- The upright tail fin of a model helicopter. It steadies the heading in forward flight, and touches the ground before the tail blades do in a tail-low landing.
- Datum: the tail rotor's axis, y aft and z up, mm.
- It lies flat on the outside of a bearing plate and shares its three M3 screws, at (−22,5), (−22,−5) and (18,0).
- Two 2 mm dowels end flush with that plate at (−17.5,0) and (−27,0). The fin must keep them in.
- The tail blades turn on the machine's other side, to a radius of 140.5.
- Level ground is at z −222. The fin should stay at least 25 above it.
- Air loads are small, contact with the ground is a brush. Vibration, exhaust oil.
- 150 a year.

The fin must reach below the blades' 140.5 mm and stay above −197. I end it at −185, which is 45 mm beyond the blade tips and 37 above the ground.

It is a flat profile held by screws that are there anyway, so I laser it from 1.5 mm 6061-T6 sheet and anodise it black. There is nothing to bend. Aluminium will bend in a hard tail strike, and the fin is then changed by taking out three screws.

The lower part is swept aft and tapers, which keeps mass down at the far end of the boom. A shorter part stands 40 mm above the axis. Three windows take out more mass and leave a frame of narrow strips.

Round the axis the sheet stays whole except for the three 3.2 mm screw holes. It therefore covers both dowels and stops them from working out.

The model, in build123d:

```python
"""Vertical fin, drawn lying flat: x is the brief's y (aft), y is its z (up), and the face on z = 0 lies against the bearing plate."""

import math
from build123d import *

CLEAR = {3: 3.2, 4: 4.2, 5: 5.2, 6: 6.2}
CASE_SCREW = (-22, 5)
TAIL_SPACER_Y = 18
FIN_T = 1.5
FIN = [(-50, 10, 8), (-56, -22, 20), (33, -186, 4), (43, -183, 4), (11, -32, 20), (25, -10, 8), (25, 10, 8), (6, 40, 5), (-8, 40, 5)]
FIN_WINDOWS = [[(-41, -34, 3), (2, -34, 3), (16, -104, 3), (-3, -104, 3)], [(3, -115, 3), (19, -115, 3), (30, -164, 2)], [(-24, 16, 2), (12, 16, 2), (2, 33, 2), (-6, 33, 2)]]
X, Y, Z = Vector(1, 0, 0), Vector(0, 1, 0), Vector(0, 0, 1)


def across(x):
    """The plane at x on which (y, z) are drawn."""
    return Plane.YZ.offset(x)


def station(y):
    """The plane at y on which (x, z) are drawn; it faces -y."""
    return Plane.XZ.offset(-y)


def closed(runs):
    """A face from corners given as (point), (start, end) or (start, middle, end), joined by lines."""
    edges = []
    for run, following in zip(runs, runs[1:] + runs[:1]):
        if len(run) > 1:
            edges.append(Edge.make_three_point_arc(*run) if len(run) == 3 else Edge.make_line(*run))
        if (following[0] - run[-1]).length > 1e-6:
            edges.append(Edge.make_line(run[-1], following[0]))
    face = Face(Wire(edges))
    return face if face.normal_at().Z > 0 else -face


def outline(corners):
    """A polygon of corners (x, y), (x, y, fillet) or (x, y, -chamfer)."""
    points, runs = [Vector(c[0], c[1]) for c in corners], []
    for k, corner in enumerate(corners):
        size, here = corner[2] if len(corner) > 2 else 0, points[k]
        back, on = (points[k - 1] - here).normalized(), (points[(k + 1) % len(points)] - here).normalized()
        half = math.acos(max(-1, min(1, back.dot(on)))) / 2
        if size > 0:
            leg = size / math.tan(half)
            runs.append((here + back * leg, here + (back + on).normalized() * (size / math.sin(half) - size), here + on * leg))
        else:
            runs.append((here - back * size, here - on * size) if size else (here,))
    return closed(runs)


def slab(face, start, end, along="z", mode=Mode.ADD):
    """Extrudes a face drawn in (y, z), (x, z) or (x, y) from start to end along x, y or z."""
    plane, way = {"x": (across(start), X), "y": (station(start), Y), "z": (Plane.XY.offset(start), Z)}[along]
    extrude(plane * face, end - start, dir=way, mode=mode)


def holes(places, along, d, depth):
    """Holes that start at the places and run along a direction."""
    with Locations(*[Plane(at, z_dir=along) for at in places]):
        Cylinder(d / 2, depth, align=(Align.CENTER, Align.CENTER, Align.MIN), mode=Mode.SUBTRACT)


PLATE_SCREWS = [(CASE_SCREW[0], CASE_SCREW[1]), (CASE_SCREW[0], -CASE_SCREW[1]), (TAIL_SPACER_Y, 0)]
corners = FIN
windows = FIN_WINDOWS
screws = PLATE_SCREWS
thick = FIN_T

with BuildPart() as part:
    slab(outline(corners), 0, thick)
    for window in windows:
        slab(outline(window), 0, thick, mode=Mode.SUBTRACT)
    holes([(*screw, 0) for screw in screws], Z, CLEAR[3], thick)

result = part.part
```
